Where the two beams of a light quadcopter cross, each is notched to half its height, which cuts its skin on one face and on half of both sides. A part is needed above and below the crossing to carry the load over these cuts.

- Beams: 18 mm square, corner radii 1.5 mm, skin 0.6 mm of carbon in epoxy, 42 GPa. Notches 18.3 mm wide.
- It should be at least as stiff in stretch as the skin face that is cut.
- Each arm carries 4 N of lift, 185 mm from the centre.
- An M3 post passes through each arm 48 mm from the centre.
- Speed controllers begin 80 mm from the centre.
- On the upper one, insulated 1.5 mm supply leads cross the outward rim and vibrate there.
- Two a year.

The cut skin face has 18 x 0.6 mm at 42 GPa, or 454 kN of stretch stiffness. The flat of the beam between its corner radii is 15 mm wide, so I use that width. In aluminium, 0.5 mm gives 15 x 0.5 x 69 = 518 kN.

The plate is a cross, 110 mm over each pair of arms. That leaves 46 mm of glued length beyond each side of the notch and ends 25 mm short of the controllers. Four 3.2 mm holes pass the posts.

Two plates are simply drilled and routed from sheet. The inner corners have 2 mm radii, which a small cutter leaves by itself. The outward rim is broken by 0.2 mm so that it does not chafe the leads. Anodising takes the glue well and keeps the aluminium from touching the carbon, which would corrode it.

CAD program (CadQuery, mm):

```python
"""Cross plate."""

import cadquery as cq

ARMS = (0, 90, 180, 270)  # front, left, rear, right
POST_R = 48
POST_HOLE = 3.2
CROSS_L, CROSS_W, CROSS_T, CROSS_ROOT = 110, 15, 0.5, 2  # bridges the notches
CROSS_BREAK = 0.2  # on the rim that faces away from the beams, which the supply's branches cross

plate = (
    cq.Workplane("XY")
    .slot2D(CROSS_L, CROSS_W)
    .extrude(CROSS_T)
    .union(cq.Workplane("XY").slot2D(CROSS_L, CROSS_W, 90).extrude(CROSS_T))
)
plate = (
    plate.edges("|Z")
    .edges(cq.selectors.BoxSelector((-CROSS_W, -CROSS_W, -CROSS_T), (CROSS_W, CROSS_W, 2 * CROSS_T)))
    .fillet(CROSS_ROOT)
)
plate = plate.faces(">Z").edges().chamfer(CROSS_BREAK)
plate = (
    plate.faces(">Z")
    .workplane(origin=(0, 0, 0))
    .polarArray(POST_R, 0, 360, len(ARMS))
    .hole(POST_HOLE)
)

result = plate
```
